This standing cap closes the front of a router spindle: it clamps the bearings and feeds the air that keeps dust out. Lengths run rearward from the shaft's end.

- Nose: front face at 33 mm, 110 mm across, bore 68 mm, six M4 threads on a 100 mm circle.
- Bearing outer rings, 68 mm: face at 36 mm, slightly different with each set. At tool changes they push forward with about 0.8 kN.
- Turning at 24,000 rpm: a nut 66 mm across, ending at 16 mm, and behind it a 50 mm sleeve.
- A labyrinth ring with a 66.5 mm rim, from 16.5 to 20 mm, and a 50.4 mm bore is pressed in from the front.
- Seal air, metered by a 2 mm orifice, comes out of the nose at radius 44 mm, 15° anticlockwise of an M4 thread as seen from the front, and must reach the sleeve behind that ring.
- Customers screw a dust hood to the front.
- Quantity: 1,500 a year.

The cap has to press on the bearings, not on the nose. Its spigot is therefore ground to suit each set, so that 0.1 mm stays open at the nose's face and the six M4 screws clamp the rings. They share the 0.8 kN, about 130 N each.

I turn it from stainless 420, as it stands in the dust. The bore is 66.4 mm over the nut and 50.4 mm over the sleeve, 0.2 mm a side, so nothing touches at speed. The air's tightest passage in the cap is a 4 mm hole, 12.6 mm², 4 times the orifice's 3.1; the gap round the sleeve, π × 50 × 0.2 = 31 mm², is 10 times. So the orifice sets the flow.

Between the bores lies a 58 mm chamber that spreads the air round the sleeve. One radial hole, drilled from outside, crosses the air passage from the nose and opens into the chamber. An M5 screw plugs its mouth, and an O-ring seals the joint. Six M5 threads between the cap screws take the hood.

CAD program (build123d, mm):

```python
"""Front cap. Its Z runs rearward from its front face, 12 mm behind the shaft's end; names in _Z count from the shaft's end."""

from math import cos, radians, sin
from typing import NamedTuple
from build123d import *

EDGE = 0.5
BREAK = 0.3  # on the mouths of holes that a hand meets
PITCH = {3: 0.5, 4: 0.7, 5: 0.8, 6: 1, 8: 1.25}
REARWARD = (0, 0, 1)
FORWARD = (0, 0, -1)
CAP_Z, NOSE_Z, NOSE_D, CAP_BOSS_D, CAP_PCD = 12, 33, 110, 73, 100
NUT_D = 66
LABYRINTH_GAP = 0.2
CUP_D, SLEEVE_D, END_GAP = 58, 50, 0.5
CAP_GAP = 0.1  # the cap's spigot is ground to suit each set of bearings, so that this gap stays and the screws clamp them
SEAL_AIR_ANGLE = 165
SEAL_AIR_R = 44
SEAL_AIR_Z = 23.5
FRONT_OD = 68
FRONT_Z = 36


class Holes(NamedTuple):
    """A line of a piece's hole table. With a pitch, d and depth are the thread's, and drill is the core hole's depth."""
    name: str
    places: list
    along: tuple
    d: float
    depth: float
    pitch: float = 0
    drill: float = 0
    counterbore: tuple = ()
    countersink: float = 0


def tapped(name, places, along, d, depth, pitch=0, drill=0):
    pitch = pitch or PITCH[d]
    return Holes(name, places, along, d, depth, pitch, drill or depth + 3 * pitch)


def chamfered(h):
    """The same holes with their mouths broken."""
    return h._replace(countersink=(h.counterbore[0] if h.counterbore else h.d) + 2 * BREAK)


def polar(r, angle, z=0):
    return r * cos(radians(angle)), r * sin(radians(angle)), z


def bolt_circle(pcd, count, z=0, start=0):
    return [polar(pcd / 2, start + 360 * k / count, z) for k in range(count)]


def drill(table):
    """Cuts a hole table into the piece that is being built."""
    down = dict(align=(Align.CENTER, Align.CENTER, Align.MAX), mode=Mode.SUBTRACT)
    for h in table:
        with Locations(*[Plane(p, z_dir=-Vector(h.along)) for p in h.places]):
            Cylinder(h.d / 2, h.depth, **down)
            if h.drill > h.depth:
                Cylinder((h.d - h.pitch) / 2, h.drill, **down)
            if h.counterbore:
                Cylinder(h.counterbore[0] / 2, h.counterbore[1], **down)
            if h.countersink:
                Cone(h.d / 2, h.countersink / 2, (h.countersink - h.d) / 2, **down)


class Turned(NamedTuple):
    """A turned shape. Steps are (diameter, to z), or (from diameter, to diameter, to z) for a cone; grooves are (root diameter, from z, to z)."""
    outside: list
    inside: list
    grooves: list = []
    recesses: list = []
    edge: float = EDGE

    def outline(self):
        """(diameter, z) round the half section, rearward along the outside first, with its square edges broken."""
        sides = []
        for steps in (self.outside, self.inside):
            starts = [0, *(step[-1] for step in steps)]
            sides.append([p for z, step in zip(starts, steps) for p in ((step[0], z), (step[-2], step[-1]))])
        points, broken = list(dict.fromkeys(sides[0] + sides[1][::-1])), []
        for before, (d, z), after in zip(points[-1:] + points, points, points[1:] + points[:1]):
            a, b = (Vector((p[0] - d) / 2, p[1] - z) for p in (before, after))
            open_edge = d and ((d, z) in sides[0] or z in (0, self.outside[-1][-1]))
            square = open_edge and abs(a.dot(b)) < 1e-6 and a.cross(b).Z < 0 and min(a.length, b.length) > 1.9 * self.edge
            cuts = [v.normalized() * self.edge for v in (a, b)] if square and self.edge else [Vector()]
            broken += [(round(d + 2 * v.X, 4), round(z + v.Y, 4)) for v in cuts]
        return broken

    def section(self):
        with BuildSketch(Plane.XZ) as half:
            Polygon(*[(d / 2, z) for d, z in self.outline()], align=None)
            for side, grooves in ((Align.MIN, self.grooves), (Align.MAX, self.recesses)):
                for d, start, end in grooves:
                    with Locations((d / 2, start)):
                        Rectangle(d / 2, end - start, align=(side, Align.MIN), mode=Mode.SUBTRACT)
        return half.sketch


CAP_L = NOSE_Z - CAP_GAP - CAP_Z
RING_L = 7.5
RING_BORE = SLEEVE_D + 2 * LABYRINTH_GAP
CAP_BORE = NUT_D + 2 * LABYRINTH_GAP
CAP = Turned(
    [(CAP_BOSS_D, 1), (NOSE_D, CAP_L), (FRONT_OD - 0.02, FRONT_Z - CAP_Z)],
    [(CAP_BORE, RING_L + END_GAP), (CUP_D, 14.5), (RING_BORE, CAP_L), (FRONT_OD - 7, FRONT_Z - CAP_Z)])
CAP_HOLES = [
    chamfered(Holes("screws", bolt_circle(CAP_PCD, 6, 1), REARWARD, 4.5, CAP_L - 1, counterbore=(8, 4.4))),
    chamfered(tapped("dust hood holes", bolt_circle(CAP_PCD, 6, 1, 30), REARWARD, 5, 10)),
]
CAP_AIR_HOLES = [
    Holes("seal air", [polar(SEAL_AIR_R, SEAL_AIR_ANGLE, CAP_L)], FORWARD, 4, NOSE_Z - SEAL_AIR_Z, counterbore=(7, 1.2 - CAP_GAP)),
    chamfered(tapped("seal air plug", [polar(NOSE_D / 2, SEAL_AIR_ANGLE, SEAL_AIR_Z - CAP_Z)], polar(-1, SEAL_AIR_ANGLE), 5, 7.5, drill=27)),
]
shape = CAP
holes = CAP_HOLES + CAP_AIR_HOLES
flats = None

with BuildPart() as piece:
    revolve(shape.section(), Axis.Z)
    drill(holes)
    if flats:
        across, start, end = flats
        with Locations((0, 0, start)), PolarLocations(across / 2, 2):
            Box(across, 2 * across, end - start, align=(Align.MIN, Align.CENTER, Align.MIN), mode=Mode.SUBTRACT)

result = piece.part
```
